This disc carries three swinging blades under a brushcutter's gearbox. Heights run down from the drive flange's face.

- Drive flange: 50 mm across; spigot 25.4 mm, 2 mm high.
- M10 spindle, ending at 20 mm. A 30 x 2.5 mm washer and a 19 mm nut, tightened with a socket, clamp the disc with 10 kN.
- Three pins at radius 41.5 mm, 120° apart: 10.9 mm journal, 90° cone 10.4 mm across at 11.5 mm, M6 stud ending at 22.9 mm.
- Each pin's lock nut (10 mm across flats, 6 mm high) bears at 16.4 mm and mustn't turn.
- Blades: 4 mm thick, centred at 9.25 mm; root radius 14.3 mm about the pin, flanks tapering 1.5° a side. They stop at 89° from radial, both ways.
- Each pin pulls outward with 1.57 kN at 10,000 rpm, its blade's pull included.
- The underside skims wet soil; no fastening may protrude.
- Up to 410 g; 4,000 a year.

Two flanges must hold each blade, and the spindle nut needs shelter, so the body is one thick disc with three rim slots and a recess beneath. It is turned from 6061-T6 bar, milled and anodised; a casting would need side slides for the slots.

The recess is 46 mm across for washer, socket and fingers. Its wall is 3.5 mm thick at the slots, 2.8 mm between a slot's lower edge and the recess's flared mouth, and 2.3 mm at its thinnest, between that mouth and a nut pocket at the underside. The disc is 105 mm across, which leaves 5.5 mm of metal outside the 11 mm pin guides.

The spigot seat is 3 mm deep, so the spigot can't bottom.

Slots 4.5 mm high give the blades 0.5 mm of play. Each floor is a shallow vee whose halves lean 2.5°, so a folded blade's flank lands flat; a dip clears the heel by 0.7 mm.

Hexagonal pockets 6.6 mm deep hold the lock nuts 0.6 mm inside the underside. A 3 mm chamfer rounds off the edge that skims the ground.

The part in OpenSCAD (millimetres):

```openscad
// Body. Heights run up from the underside at z = 0; the drive flange's face is at z = BODY_H.

$fn = 96;
FN_LARGE = 192;  // for the large radii
eps = 0.01;

BODY_D = 105;
UPPER_FLANGE = 7;
SLOT_H = 4.5;
LOWER_FLANGE = 11.5;
BODY_H = LOWER_FLANGE + SLOT_H + UPPER_FLANGE;
BLADE_Z = LOWER_FLANGE + SLOT_H / 2;
RIM_BREAK = 0.8;
SKID_CHAMFER = 3;  // round the underside, which skims the ground
ARBOR_D = 25.4;  // seat for the 1 inch spigot of the gearbox's drive flange
ARBOR_DEPTH = 3;
ARBOR_Z = BODY_H - ARBOR_DEPTH;
ARBOR_CORNER = 0.5;
BORE_D = 17.5;  // clears the spindle; the clamp washer spans it
BORE_BREAK = 0.3;
RECESS_D = 46;  // shields clamp washer and spindle nut, and takes a 19 mm socket spanner
RECESS_DEPTH = 14;
RECESS_MOUTH = 11;
RECESS_CORNER = 1;
FOLD_STOP = 89;  // from radial: here the flank of a blade's root lies flat on the slot's floor
HEEL_FLOOR = 26.5;  // from the axis: the side cutter's dip in the floor, which clears the blade's heel
SLOT_CUTTER_D = 100;
WEB_ROUND = 2;  // where the floor meets the rim
BLADES = 3;
PIN_CIRCLE_R = 41.5;
PIN_ANGLES = [for (k = [0 : BLADES - 1]) -90 + k * 360 / BLADES];
GUIDE_D = 11;  // reamed; guides the pin in the upper flange
GUIDE_BREAK = 0.3;
CONE_SEAT_D = 10.4;  // a 90 degree seat in the lower flange, cut in line with the guide
STUD_HOLE_D = 6.4;
POCKET_AF = 10.4;  // sinks the lock nut, keeps it from turning, and holds it off the thread's run-out
POCKET_DEPTH = 6.6;
POCKET_CORNER = 1.6;
ROOT_R = 14.3;
ROOT_TAPER = 1.5;  // degrees a side

function arc(centre, r, from, to, steps = 24) =
    [for (i = [0 : steps])
        let (a = from + (to - from) * i / steps)
        centre + r * [cos(a), sin(a)]];

// The room for one blade between the flanges, with the pivot on the x axis.
module slot() {
    r = BODY_D / 2;
    lean = 90 + ROOT_TAPER - FOLD_STOP;  // each half of the floor runs along the flank of the folded blade
    normal = [cos(lean), -sin(lean)];
    along = [sin(lean), cos(lean)];

    // The round between floor and rim touches both
    depth = PIN_CIRCLE_R * cos(lean) - ROOT_R - WEB_ROUND;
    centre = normal * depth + along * sqrt(pow(r - WEB_ROUND, 2) - pow(depth, 2));
    outward = atan2(centre[1], centre[0]);
    outside = BODY_D * [cos(outward), sin(outward)];
    side = concat(arc(centre, WEB_ROUND, -lean, outward), [outside]);

    translate([0, 0, LOWER_FLANGE])
        linear_extrude(height = SLOT_H)
            union() {
                polygon(concat(
                    [[PIN_CIRCLE_R - ROOT_R / cos(lean), 0]],
                    side,
                    [for (i = [len(side) - 1 : -1 : 0]) [side[i][0], -side[i][1]]]
                ));
                // Heel
                translate([HEEL_FLOOR + SLOT_CUTTER_D / 2, 0])
                    circle(d = SLOT_CUTTER_D, $fn = FN_LARGE);
            }
}

// A hole down from z = 0 with a 90 degree countersink
module csk_hole(d, csk_d, depth) {
    rotate_extrude()
        polygon([
            [0, -depth],
            [d / 2, -depth],
            [d / 2, -(csk_d - d) / 2],
            [csk_d / 2 + eps, eps],
            [0, eps]
        ]);
}

module nut_pocket() {
    translate([0, 0, -eps])
        linear_extrude(height = POCKET_DEPTH + eps)
            offset(r = POCKET_CORNER)
                offset(delta = -POCKET_CORNER)
                    circle(d = POCKET_AF / cos(30), $fn = 6);
}

module blank() {
    rotate_extrude($fn = FN_LARGE)
        polygon(concat(
            [
                [RECESS_D / 2 + RECESS_MOUTH, 0],
                [BODY_D / 2 - SKID_CHAMFER, 0],
                [BODY_D / 2, SKID_CHAMFER],
                [BODY_D / 2, BODY_H - RIM_BREAK],
                [BODY_D / 2 - RIM_BREAK, BODY_H],
                [ARBOR_D / 2 + BORE_BREAK, BODY_H],
                [ARBOR_D / 2, BODY_H - BORE_BREAK]
            ],
            arc([ARBOR_D / 2 - ARBOR_CORNER, ARBOR_Z + ARBOR_CORNER], ARBOR_CORNER, 0, -90, 8),
            [
                [BORE_D / 2 + BORE_BREAK, ARBOR_Z],
                [BORE_D / 2, ARBOR_Z - BORE_BREAK],
                [BORE_D / 2, RECESS_DEPTH + BORE_BREAK],
                [BORE_D / 2 + BORE_BREAK, RECESS_DEPTH]
            ],
            arc([RECESS_D / 2 - RECESS_CORNER, RECESS_DEPTH - RECESS_CORNER], RECESS_CORNER, 90, 0, 12),
            [[RECESS_D / 2, RECESS_MOUTH]]
        ));
}

module body() {
    difference() {
        blank();

        // Blade slots
        for (angle = PIN_ANGLES)
            rotate([0, 0, angle])
                slot();

        for (angle = PIN_ANGLES)
            translate([PIN_CIRCLE_R * cos(angle), PIN_CIRCLE_R * sin(angle), 0]) {
                // Guides and cone seats
                translate([0, 0, BODY_H])
                    csk_hole(GUIDE_D, GUIDE_D + 2 * GUIDE_BREAK, BODY_H - BLADE_Z);
                translate([0, 0, LOWER_FLANGE])
                    csk_hole(STUD_HOLE_D, CONE_SEAT_D, LOWER_FLANGE);

                // Nut pockets
                nut_pocket();
            }
    }
}

body();
```
